A push of 98 N on a motor's shaft tries to drive the front bearing out of the back of its seat, and this piece must hold it. Take the bearing's rear face as datum: its outer ring is 35 mm across with a flat face down to about 30 mm, and the turning inner ring is 21.4 mm across. The shield around it ends 0.15 mm in front of the datum. Through it come three M2.5 screws on a 41 mm circle at 120° steps, reaching 2.4 mm behind the datum. The shield also has two blind holes, 3.1 mm across and 1.5 mm deep, on a 39.4 mm circle, each 60° from the same screw. Coil ends start 3.9 mm behind the datum, and the housing bore is 55 mm. Annual need is 20,000.

A flat ring of DC01 steel, stamped, tapped and zinc plated, does this in one piece with no loose nuts behind the bearing. The bore is 30 mm, so it covers the outer ring's flat face and stays 4.3 mm clear of the inner ring. The outside is 46 mm, which leaves metal round the screw holes.

The screws thread into the ring itself. At 2.5 mm thick it takes the full 2.4 mm that they reach, about five turns, and each carries only 98 / 3 = 33 N of the push. The ring still ends 1.4 mm short of the coils.

Two pegs, 3 mm across and 1.2 mm high, are half-sheared from the ring in the same die. They drop into the shield's blind holes and line up the threads before the screws arrive from the far side.

The part in build123d (millimetres):

```python
"""Bearing retainer. Its pegs point at the shield, along +z.

z = 0 is the face toward the coils; the bearing's rear face, the datum, lies at z = 2.5.
"""

from math import cos, radians, sin
from build123d import *

M2_5 = 2.5
RETAINER_CIRCLE = 41
RETAINER_ANGLES = (90, 210, 330)
RETAINER_D, RETAINER_BORE, RETAINER_T = 46, 30, 2.5
PEG_CIRCLE, PEG_ANGLES, PEG_D, PEG_H = 39.4, (30, 150), 3, 1.2  # centre and clock the retainer on the shield


def polar(radius, angle):
    return radius * cos(radians(angle)), radius * sin(radians(angle))


def half_shear(pit_d, peg_d, thickness, height):
    """The pit that a half-shear leaves under a sheet, and the peg that it raises on top."""
    with BuildPart() as pit:
        Cylinder(pit_d / 2, height, align=(Align.CENTER, Align.CENTER, Align.MIN))
    with BuildPart(Plane.XY.offset(thickness)) as peg:
        Cylinder(peg_d / 2, height, align=(Align.CENTER, Align.CENTER, Align.MIN))
    return pit.part, peg.part


pit, peg = half_shear(PEG_D, PEG_D, RETAINER_T, PEG_H)
with BuildPart() as retainer:
    with BuildSketch():
        Circle(RETAINER_D / 2)
        Circle(RETAINER_BORE / 2, mode=Mode.SUBTRACT)
        with Locations(*[polar(RETAINER_CIRCLE / 2, a) for a in RETAINER_ANGLES]):
            Circle(M2_5 / 2, mode=Mode.SUBTRACT)
    extrude(amount=RETAINER_T)
    with Locations(*[polar(PEG_CIRCLE / 2, a) for a in PEG_ANGLES]):
        add(pit, mode=Mode.SUBTRACT)
        add(peg)

result = retainer.part
```
